Frame of the turning body of a penguin-like desk phone holder; its visible band and lens surround are black. Datum: turning axis, desk z = 0, lens toward -y.

- Bearings, 18 mm outside, 4 mm wide: z 13.4 and 19.0 up.
- Motor ears: x 8, y ±15.5, z 26.
- Boards, upright from z 21.3: front 30 × 30 × 1.2, inner face y -26.5, screws x ±12, z 48.3; rear 35 × 26 × 1.6, face y 26.7, screws x ±12, z 34.3.
- Charging socket, shell 8.9 × 3.2, at z 28 behind; the lead gets tugged.
- Cell tray: four points x ±19.5, y ±22, z 46.5; 2 mm screws pass up through them into the dome.
- Dome, wall 2: rim radius 38.8 at z 21.2, narrowing to 36.3 at z 54 on an arc of radius 300; front arch 22 wide, top z 47.3.
- Camera 8 × 8, aimed 10° up, lens z 36.3; 14.2 mm bezel with two pegs at x ±5.8; within it a 6.6 mm window, glued on at y -37.7.
- Light guide, 1.1 thick, put in from above: from the front board's lights at z 23.9 to the band's lower edge at y -38.2, z 17.6.
- Dish rim below: z 17, inner radius 36.4; inside it a broken rib, radius 30.5, top z 17.3, catches the floor under a heavy hand.
- Load: 100 N down onto the bearings.
- 50,000 a year.

Nearly everything in the body needs a place relative to the bearings, so one ABS moulding holds it all. Black ABS also gives the visible band and the tongue that fills the dome's arch.

The bearings enter from both sides of a 1.6 mm shoulder, each between eight crush ribs that leave 17.9 mm for an 18 mm ring. The 100 N passes from the shoulder to the lower ring at about 3 MPa. Should the floor sag 0.3 mm, the dish's rib catches it and takes a share. Ribs 3 mm high run from this housing to the pillars and motor posts and stiffen the 2 mm floor.

The pillars are hollow from below. The screw heads bear on a 1.3 mm lid, and a peg on top places the tray.

Each board drops into two slotted guides and is screwed to bosses on webs. Windows in the floor under these bosses let the mould form them without more slides. A fork round the charging socket's shell takes downward and sideways tugs off its solder legs. It is open above and lets the shell slide lengthwise, so the legs still bear an upward tug or a straight pull. To take these too, the shell must be bonded into the fork with thick epoxy once the board is screwed down; the fork can't be closed above, as the board drops in from there. A saddle and two wedges set the camera's 10°. The wedges overhang by 1.2 mm at the top, so the mould needs a lifter behind them that draws back toward the axis. A lip 2 mm deep reaches 1.4 mm down inside the dish's rim against dust.

CAD program (CadQuery, mm):

```python
"""Chassis."""

import math
import cadquery as cq

WALL = 2.0
RIB = 1.2
DRAFT = 1.0
RIB_DRAFT = 0.6
GAP = 0.1  # between mouldings that meet
PLAY = 0.2  # across what goes into a moulding
CRUSH = 0.1  # across crush ribs
LEAD_IN = 0.3
ROOT_ROUND = 0.5  # in inside corners
PILOT_D, CLEAR_D, BOSS_D, WELL_D = 1.6, 2.3, 4.4, 4.6
SEAM_Z = 17.0
SEAM_GAP, RIM_Z, SET_BACK = 0.6, 21.2, 0.5
UNDER_Z = SEAM_Z + SEAM_GAP
FLOOR_Z = UNDER_Z + WALL
SPIGOT_H, SPIGOT_R, TONGUE_BACK_R = 2.0, 35.3, 34.7
LAP_W, LAP_T = 1.2, 1.0  # half lap round the tongue
LIP_R, LIP_H = 35.2, 2.0  # dust lip
NOTCH_W, NOTCH_H, BAND_STEP, BAND_STEP_H = 1.2, 1.0, 0.8, 0.3
NOTCH_LAND, NOTCH_RISE = 1.0, 1.2  # its roof rises behind the skin
PILLAR_X, PILLAR_Y, PILLAR_D, PILLAR_Z, PILLAR_LID, PILLAR_PEG_D = 19.5, 22.0, 7.2, 46.5, 1.3, 4.0
FLOOR_RIB_H = 3.0
USB_FORK_Y, USB_FORK_W, USB_FORK_H = 32.2, 13.0, 1.2  # holds the charging socket's shell
BEARING_D = 18.0
BEARING_W = 4.0
OUTER_RING_BORE = 16.2
BEARING_Z, SEAT_D, SEAT_L, SHOULDER_T = 13.4, 21.6, 3.0, 1.6
CRUSH_RIBS = 8
CRUSH_RIB_D = 2.0
SHOULDER_Z = BEARING_Z + BEARING_W
UPPER_BEARING_Z = SHOULDER_Z + SHOULDER_T
BEARING_TOP_Z = UPPER_BEARING_Z + BEARING_W
MOTOR_OFFSET = 8.0
MOTOR_Z = 26.0
EAR_PITCH = 31.0
RIM_R, WAIST_R, WAIST_Z, FLANK_ARC = 38.8, 36.3, 54.0, 300.0
LENS_Z, ARCH_R, ARCH_FLARE = 36.3, 11.0, 8.0
USB_Z = 28.0
BEZEL_D = 14.2
COLLAR_D = 6.8
COLLAR_BORE = 5.0
COLLAR_Y = 37.7
BEZEL_SEAT_Y, STAKE_Y = 36.0, 34.1
STAKE_X = 5.8
STAKE_D = 1.4
STAKE_HEAD_D = 2.4
CAMERA_W = 8.0
CAMERA_TILT = 10
CAMERA_PIVOT_Y, CAMERA_BACK = 36.1, 2.8  # where its axis crosses the lens height
SADDLE_X, SADDLE_T, SADDLE_Y, SADDLE_Z, WEDGE_T = 4.2, 2.4, 30.4, 34.3, 0.9
GUIDE_W = 1.1
GUIDE_GRIP = 0.04
GUIDE_Y = 38.2
BOARD_Z = 21.3
BOARD_SCREW_X = 12.0
VISION_T = 1.2
VISION_Y = 26.5
VISION_SCREW_Z = 48.3
POWER_T = 1.6
POWER_Y = 26.7
POWER_SCREW_Z = 34.3
STANDOFF, MOUNT_X, MOUNT_T, BOARD_GUIDE_X, BOARD_GUIDE_H, BOARD_DROP = 3.3, (8.4, 16.0), 2.0, 7.5, 2.0, 0.3
MOUNTS = [(-1, VISION_Y, VISION_T, VISION_SCREW_Z), (1, POWER_Y, POWER_T, POWER_SCREW_Z)]  # side, face, thickness, screws
USB_SHELL = (8.9, 3.2)
TRAY_T = 1.5
TRAY_TOP_Z = PILLAR_Z + TRAY_T


def tan(degrees):
    return math.tan(math.radians(degrees))


def polar(radius, degrees):
    return radius * math.cos(math.radians(degrees)), radius * math.sin(math.radians(degrees))


def corners(x, y):
    return [(x, y), (-x, y), (-x, -y), (x, -y)]


PILLARS = corners(PILLAR_X, PILLAR_Y)
EARS = [(MOTOR_OFFSET, side * EAR_PITCH / 2) for side in (1, -1)]


def post(d, z_tip, z_root, at=(0, 0), draft=RIB_DRAFT):
    """A boss or a core pin: d across at its tip, and wider by its draft toward its root."""
    root_r = d / 2 + abs(z_root - z_tip) * tan(draft)
    (z0, r0), (z1, r1) = sorted([(z_tip, d / 2), (z_root, root_r)])
    return cq.Workplane(obj=cq.Solid.makeCone(r0, r1, z1 - z0, cq.Vector(*at, z0), cq.Vector(0, 0, 1)))


def rib(a, b, t, z_root, z_tip, draft=RIB_DRAFT):
    """A straight rib from a to b, t thick at its root."""
    (ax, ay), (bx, by) = a, b
    return (
        cq.Workplane("XY", origin=((ax + bx) / 2, (ay + by) / 2, z_root))
        .transformed(rotate=(0, 0, math.degrees(math.atan2(by - ay, bx - ax))))
        .rect(math.dist(a, b), t)
        .extrude(z_tip - z_root, taper=draft)
    )


def ring_rib(r, t, z_root, z_tip):
    """A round rib of middle radius r, t thick at its tip."""
    more = abs(z_tip - z_root) * tan(RIB_DRAFT)
    return (
        cq.Workplane("XZ")
        .polyline([(r - t / 2 - more, z_root), (r + t / 2 + more, z_root), (r + t / 2, z_tip), (r - t / 2, z_tip)])
        .close()
        .revolve(360, (0, 0, 0), (0, 1, 0))
    )


def mouth(d, z, way, at=(0, 0)):
    """The lead-in of a bore that runs from z the given way."""
    return post(d - 2 * GAP, z + way * (LEAD_IN + GAP), z - way * GAP, at, 45)


def level(part, z):
    """The part's level faces at height z."""
    return part.faces("|Z").filter(lambda f: abs(f.Center().z - z) < GAP / 2)


def facing(side, y, z=0.0, x=0.0):
    """An upright plane y from the pan axis that looks outward: -1 at the front, 1 at the back."""
    return cq.Workplane(cq.Plane(origin=(x, side * y, z), xDir=(-side, 0, 0), normal=(0, side, 0)))


def skin_r(z, inset=0.0):
    """Radius of the skin between rim and waist, or of a face that lies inset behind it, at height z."""
    rim, waist = cq.Vector(RIM_R, RIM_Z), cq.Vector(WAIST_R, WAIST_Z)
    chord = waist - rim
    centre = (rim + waist) * 0.5 + cq.Vector(-chord.y, chord.x).normalized() * math.sqrt(FLANK_ARC**2 - chord.Length**2 / 4)
    return centre.x + math.sqrt((FLANK_ARC - inset)**2 - (z - centre.y)**2)


def skin(inset, z0, z1):
    """The solid inside that face, between two heights."""
    middle = (z0 + z1) / 2
    return (
        cq.Workplane("YZ")
        .moveTo(skin_r(z0, inset), z0)
        .threePointArc((skin_r(middle, inset), middle), (skin_r(z1, inset), z1))
        .lineTo(0, z1)
        .lineTo(0, z0)
        .close()
        .revolve(360, (0, 0, 0), (0, 1, 0))
    )


def arch(grow):
    """The tongue's outline, flaring into the band, drawn through the front wall."""
    r = ARCH_R + grow
    nx, nz = polar(1, DRAFT)
    flare_z = RIM_Z + ARCH_FLARE
    flare_x = (r + ARCH_FLARE - (flare_z - LENS_Z) * nz) / nx
    top_x, top_z = r * nx, LENS_Z + r * nz
    knee_x, knee_z = flare_x - ARCH_FLARE * nx, flare_z - ARCH_FLARE * nz
    bend_x, bend_z = polar(ARCH_FLARE, 225 + DRAFT / 2)
    bend_x, bend_z = flare_x + bend_x, flare_z + bend_z
    return (
        facing(-1, PILLAR_Y)
        .moveTo(-flare_x, FLOOR_Z - 1)
        .lineTo(flare_x, FLOOR_Z - 1)
        .lineTo(flare_x, RIM_Z)
        .threePointArc((bend_x, bend_z), (knee_x, knee_z))
        .lineTo(top_x, top_z)
        .threePointArc((0, LENS_Z + r), (-top_x, top_z))
        .lineTo(-knee_x, knee_z)
        .threePointArc((-bend_x, bend_z), (-flare_x, RIM_Z))
        .close()
        .extrude(RIM_R - PILLAR_Y + WALL)
    )


def camera_plane():
    """The front face of the camera's holder; its normal is the line of sight."""
    forward, up = polar(1, CAMERA_TILT)
    sight = cq.Vector(0, -forward, up)
    return cq.Plane(origin=cq.Vector(0, -CAMERA_PIVOT_Y, LENS_Z) - sight * CAMERA_BACK, xDir=(1, 0, 0), normal=sight)


def mount_windows():
    """The openings under the boards' screw bosses, through which the mould forms them."""
    windows = []
    for side, y, _, z in MOUNTS:
        top = z - BOSS_D / 2
        more = (top - SEAM_Z) * tan(DRAFT)
        near = y - STANDOFF - (top - FLOOR_Z) * tan(RIB_DRAFT) - GAP
        for x in (-BOARD_SCREW_X, BOARD_SCREW_X):
            windows.append(rib((x, side * (near - more)), (x, side * (y + GAP + more)), BOSS_D + 2 * (GAP + more), SEAM_Z, top, DRAFT))
    return windows


def screw_wells():
    """The hollows of the four pillars."""
    return [post(WELL_D, PILLAR_Z - PILLAR_LID, SEAM_Z, at) for at in PILLARS]


def light_notch():
    """The channel in which the light guide runs out through the lower edge of the band."""
    low, roof = UNDER_Z - LIP_H, UNDER_Z + NOTCH_H
    return (
        cq.Workplane("YZ")
        .polyline([
            (-RIM_R - 1, low), (-TONGUE_BACK_R + 0.5, low), (-TONGUE_BACK_R + 0.5, roof + NOTCH_RISE),
            (-TONGUE_BACK_R, roof + NOTCH_RISE), (NOTCH_LAND - GUIDE_Y, roof), (-RIM_R - 1, roof),
        ])
        .close()
        .extrude(NOTCH_W, both=True)
        .intersect(rib((0, -RIM_R - 2), (0, 0), NOTCH_W + 2 * (roof - low) * tan(DRAFT), low, roof + NOTCH_RISE, DRAFT))
    )


def bearing_seat(z, way):
    """The bore for a 6701 that runs from the shoulder at z the given way; its crush ribs take up the moulding's scatter."""
    end = z + way * (BEARING_W + 1)
    crush_ribs = (
        cq.Workplane("XY", origin=(0, 0, z))
        .polarArray((BEARING_D - CRUSH + CRUSH_RIB_D) / 2, 0, 360, CRUSH_RIBS)
        .circle(CRUSH_RIB_D / 2)
        .extrude(end - z)
    )
    return (
        post(BEARING_D + PLAY, z, end)
        .cut(crush_ribs)
        .union(post(BEARING_D - CRUSH, z + way * SEAT_L, end, draft=20))
    )


top = LENS_Z + ARCH_R + WALL

# Tongue, with the lap that lies behind the dome's arch
p = skin(SET_BACK, UNDER_Z, top).intersect(arch(-GAP))
p = p.union(skin(LAP_T + GAP, UNDER_Z, top).intersect(arch(LAP_W)))
p = p.cut(post(2 * TONGUE_BACK_R, SEAM_Z, top))

# Band, with the spigot that centres the dome
band = (
    skin(SET_BACK, UNDER_Z, RIM_Z)
    .union(skin(WALL + GAP, FLOOR_Z, RIM_Z + SPIGOT_H))
    .edges(">Z")
    .chamfer(LEAD_IN)
    .cut(post(2 * SPIGOT_R, FLOOR_Z, top, draft=DRAFT))
)
p = p.union(band)
p = p.cut(
    cq.Workplane("XY", origin=(0, 0, UNDER_Z))
    .circle(RIM_R)
    .circle(skin_r(UNDER_Z, SET_BACK) - BAND_STEP)
    .extrude(BAND_STEP_H)
)
p = p.union(ring_rib(LIP_R, RIB, UNDER_Z, UNDER_Z - LIP_H))

# Bearing housing, motor posts, pillars and the ribs between them
p = p.union(post(SEAT_D, BEARING_Z + PLAY, UNDER_Z, draft=DRAFT))
p = level(p, UNDER_Z).edges("%CIRCLE").edges(cq.selectors.RadiusNthSelector(0)).fillet(ROOT_ROUND)
p = p.union(post(SEAT_D, BEARING_TOP_Z, FLOOR_Z, draft=DRAFT))
for at, edge in zip(PILLARS, corners(*polar(SPIGOT_R + 0.5, 45))):
    p = p.union(rib((0, 0), at, RIB, FLOOR_Z, FLOOR_Z + FLOOR_RIB_H))
    p = p.union(rib(at, edge, WALL, FLOOR_Z, RIM_Z + SPIGOT_H - 0.5))
    p = p.union(post(PILLAR_D, PILLAR_Z, FLOOR_Z, at))
    p = p.union(post(PILLAR_PEG_D, TRAY_TOP_Z - GAP, PILLAR_Z, at, 3 * DRAFT))
for at in EARS:
    p = p.union(rib((0, 0), at, RIB, FLOOR_Z, FLOOR_Z + FLOOR_RIB_H))
    p = p.union(post(BOSS_D, MOTOR_Z, FLOOR_Z, at))
    p = p.cut(post(PILOT_D - GAP, FLOOR_Z, MOTOR_Z + 1, at))
    p = p.cut(mouth(PILOT_D, MOTOR_Z, -1, at))
p = level(p, FLOOR_Z).edges().fillet(ROOT_ROUND)

# Each board stands in two slotted guides and is screwed to two bosses on webs
for side, y, t, z in MOUNTS:
    web_y = side * (y - STANDOFF - MOUNT_T / 2)
    for hand in (-1, 1):
        p = p.union(rib((hand * MOUNT_X[0], web_y), (hand * MOUNT_X[1], web_y), MOUNT_T, FLOOR_Z, z + BOSS_D / 2 + 1))
        p = p.union(rib((hand * BOARD_SCREW_X, web_y), (hand * PILLAR_X, web_y), MOUNT_T, FLOOR_Z, min(z, PILLAR_Z - WALL)))
        p = p.union(rib((hand * BOARD_SCREW_X, web_y), (hand * BOARD_SCREW_X, side * y), BOSS_D, z - BOSS_D / 2, z + BOSS_D / 2))
        p = p.union(rib((hand * BOARD_GUIDE_X, side * (y - WALL)), (hand * BOARD_GUIDE_X, side * (y + t + WALL)), RIB, FLOOR_Z, BOARD_Z + BOARD_GUIDE_H))
        p = p.cut(facing(side, y + GAP, z, hand * BOARD_SCREW_X).circle(PILOT_D / 2).extrude(-(STANDOFF + MOUNT_T + 1)))
    deep = BOARD_GUIDE_H + BOARD_DROP
    half = (t + PLAY) / 2
    p = p.cut(
        cq.Workplane("YZ", origin=(0, side * (y + t / 2), BOARD_Z + BOARD_GUIDE_H))
        .polyline([(-half, -deep), (half, -deep), (half + deep * tan(8), 0), (-half - deep * tan(8), 0)])
        .close()
        .extrude(BOARD_GUIDE_X + RIB, both=True)
    )
for hollow in mount_windows() + screw_wells():
    p = p.cut(hollow)
for at in PILLARS:
    p = p.cut(post(CLEAR_D, TRAY_TOP_Z, PILLAR_Z - WALL, at))

# A bearing sits on each side of the shoulder
p = p.cut(bearing_seat(SHOULDER_Z, -1))
p = p.cut(bearing_seat(UPPER_BEARING_Z, 1))
p = p.cut(post(OUTER_RING_BORE, UPPER_BEARING_Z, SHOULDER_Z, draft=2 * DRAFT))

# The fork that takes downward and sideways tugs on the charging lead off the socket's legs
shell_w, shell_h = (size + PLAY for size in USB_SHELL)
fork = (
    rib((-USB_FORK_W / 2, USB_FORK_Y), (USB_FORK_W / 2, USB_FORK_Y), RIB + 2 * PLAY, FLOOR_Z, USB_Z + USB_FORK_H)
    .cut(facing(1, USB_FORK_Y, USB_Z).slot2D(shell_w, shell_h).extrude(WALL, both=True))
    .cut(
        facing(1, USB_FORK_Y, USB_Z)
        .polyline([(-shell_w / 2, 0), (shell_w / 2, 0), (shell_w / 2 + WALL * tan(15), WALL), (-shell_w / 2 - WALL * tan(15), WALL)])
        .close()
        .extrude(WALL, both=True)
    )
)
p = p.union(fork)

# The camera's saddle, and the pads on which the bezel is staked
camera = cq.Workplane(camera_plane()).rect(CAMERA_W + PLAY, CAMERA_W).extrude(CAMERA_W, both=True)
for hand in (-1, 1):
    saddle = rib((hand * SADDLE_X, -TONGUE_BACK_R - 1), (hand * SADDLE_X, -SADDLE_Y), SADDLE_T, FLOOR_Z, SADDLE_Z)
    p = p.union(saddle.cut(camera))
for hand in (-1, 1):
    pad_y = -(STAKE_Y - (LENS_Z - FLOOR_Z) * tan(RIB_DRAFT) + WALL / 2)
    p = p.union(rib((hand * (SADDLE_X - SADDLE_T / 2), pad_y), (hand * (STAKE_X + STAKE_HEAD_D * 0.7), pad_y), WALL, FLOOR_Z, LENS_Z + WALL))

# Two wedges on the pads set the camera's tilt; it is bonded to them and to the saddle
wedges = (
    cq.Workplane("XY", origin=(0, -TONGUE_BACK_R, LENS_Z + WALL - CAMERA_W))
    .pushPoints([(hand * (CAMERA_W + PLAY - WEDGE_T) / 2, 0) for hand in (-1, 1)])
    .box(WEDGE_T, 2 * WALL, CAMERA_W, centered=(True, False, False))
    .cut(cq.Workplane(camera_plane()).rect(2 * CAMERA_W, 2 * CAMERA_W).extrude(-CAMERA_W))
)
p = p.union(wedges)

# Bezel seat, the collar that carries the window, and the holes for lens and pegs
p = p.cut(facing(-1, BEZEL_SEAT_Y, LENS_Z).circle(BEZEL_D / 2 + GAP).extrude(2 * WALL, taper=-DRAFT))
p = p.union(facing(-1, BEZEL_SEAT_Y, LENS_Z).circle(COLLAR_D / 2).extrude(COLLAR_Y - BEZEL_SEAT_Y))
p = p.cut(
    facing(-1, STAKE_Y - LEAD_IN, LENS_Z)
    .circle(COLLAR_BORE / 2)
    .pushPoints([(-STAKE_X, 0), (STAKE_X, 0)])
    .circle((STAKE_D + PLAY) / 2)
    .extrude(3 * WALL)
)

# The light guide drops through a slot, and slides forward into the notch
p = p.cut(
    cq.Workplane("XY", origin=(0, -TONGUE_BACK_R, UNDER_Z))
    .box(GUIDE_W - GUIDE_GRIP, TONGUE_BACK_R - VISION_Y, WALL, centered=(True, False, False))
)
p = p.cut(light_notch())

result = p
```
